This part stands upright on a robot's welded frame and carries the turning neck of its display. Its foot is welded to a steel plate that leans back 40 degrees from the vertical; heights count from the point where the part's axis meets that plate. At 137 mm it ends, and takes a housing with a spigot 69.5 mm across and 30 mm long. Three M3 screws hold the spigot at 124 mm, at 75, 180 and 285 degrees from the front, and nothing may stand out there. Two leads, up to 4.5 mm thick and with plugs, come in from the front, 30 mm below the datum. The hood round the foot has an opening 79 mm wide. A push of 110 N acts 246 mm up. Yearly need: 1,000.

A round tube takes the housing directly and gives the leads a way up inside. I use mild steel, because it is welded to a steel plate, and saw it from 76 x 3 mm cold-drawn seamless stock: square at the top, and at 40 degrees to its axis at the foot. The 70 mm bore leaves the spigot 0.5 mm of play, too little for the inner seam of a welded tube, and the hood's opening clears the outside by 1.5 mm a side.

The push makes 27 N m at the foot. The section modulus is about 12,000 mm³, so the tube sees little more than 2 MPa. The wall is there for the screws: an M3 countersink is 1.7 mm deep and leaves 1.3 mm under the head.

The leads enter through an 18 mm hole, wide enough for a grommet and their plugs. Its lower edge stays 6.5 mm above the mitre on the tube's outside, and nearly 3 on the inside. The tube is coated together with the frame.

CAD program (CadQuery, mm):

```python
"""Lower post. A tube, mitred to stand upright on the head plate. Its origin is the middle of the mitre."""

import math
import cadquery as cq

BODY_R = 250
KNEE_Z = 938
LEAN = 40
HEAD_DEPTH = 19
POST_Y, POST_D, POST_TOP = -170, 76, 1145
POST_WALL, POST_HOLE_D, POST_HOLE_Z = 3, 18, 974
HOUSING_FLANGE = 4
HOUSING_SCREW_Z, HOUSING_SCREW_ANGLES = 1128, (75, 180, 285)
CLEAR = {3: 3.4, 4: 4.5, 5: 5.5, 6: 6.6}  # ISO 273
SUNK = 2.24  # head of ISO 10642, in diameters


def sin(angle):
    return math.sin(math.radians(angle))


def cos(angle):
    return math.cos(math.radians(angle))


def polar(r, angle, z=0):
    return (r * sin(angle), -r * cos(angle), z)


def radial(r, angle, z):
    """A plane on the body's side: z points outward and y up."""
    return cq.Plane(origin=polar(r, angle, z), xDir=(cos(angle), sin(angle), 0), normal=polar(1, angle))


def turned(profile):
    """The solid that a list of (radius, z) sweeps about z."""
    return cq.Workplane("XZ").polyline(profile).close().revolve(360, (0, 0), (0, 1))


def sunk_hole(d, head, depth):
    """A countersunk hole from z = 0 downward."""
    return turned([(0, 1), (0, -depth), (d / 2, -depth), (d / 2, (d - head) / 2), (head / 2, 0), (head / 2, 1)])


def slope_z(y, depth=0):
    """Height, at y, of the plane that lies depth under the hood's face."""
    return KNEE_Z + ((y + BODY_R) * cos(LEAN) - depth) / sin(LEAN)


def tube(outer, bore, length):
    return cq.Workplane("XY").circle(outer / 2).circle(bore / 2).extrude(length)


POST_FOOT_Z = slope_z(POST_Y, HEAD_DEPTH)
MITRE = cq.Plane(origin=(0, 0, 0), xDir=(1, 0, 0), normal=(0, -cos(LEAN), sin(LEAN)))  # parallel to the hood's face

top = POST_TOP - HOUSING_FLANGE - POST_FOOT_Z
post = tube(POST_D, POST_D - 2 * POST_WALL, top + POST_D).translate((0, 0, -POST_D))
post = post.cut(cq.Workplane(MITRE).rect(4 * POST_D, 4 * POST_D).extrude(-2 * POST_D))
post = post.cut(
    cq.Workplane(radial(POST_D / 2, 0, POST_HOLE_Z - POST_FOOT_Z))
    .circle(POST_HOLE_D / 2)
    .extrude(POST_D / 8, both=True)
)
screw_hole = sunk_hole(CLEAR[3], 3 * SUNK, 2 * POST_WALL).val()
for a in HOUSING_SCREW_ANGLES:
    post = post.cut(cq.Workplane(obj=screw_hole.moved(radial(POST_D / 2, a, HOUSING_SCREW_Z - POST_FOOT_Z).location)))

result = post
```
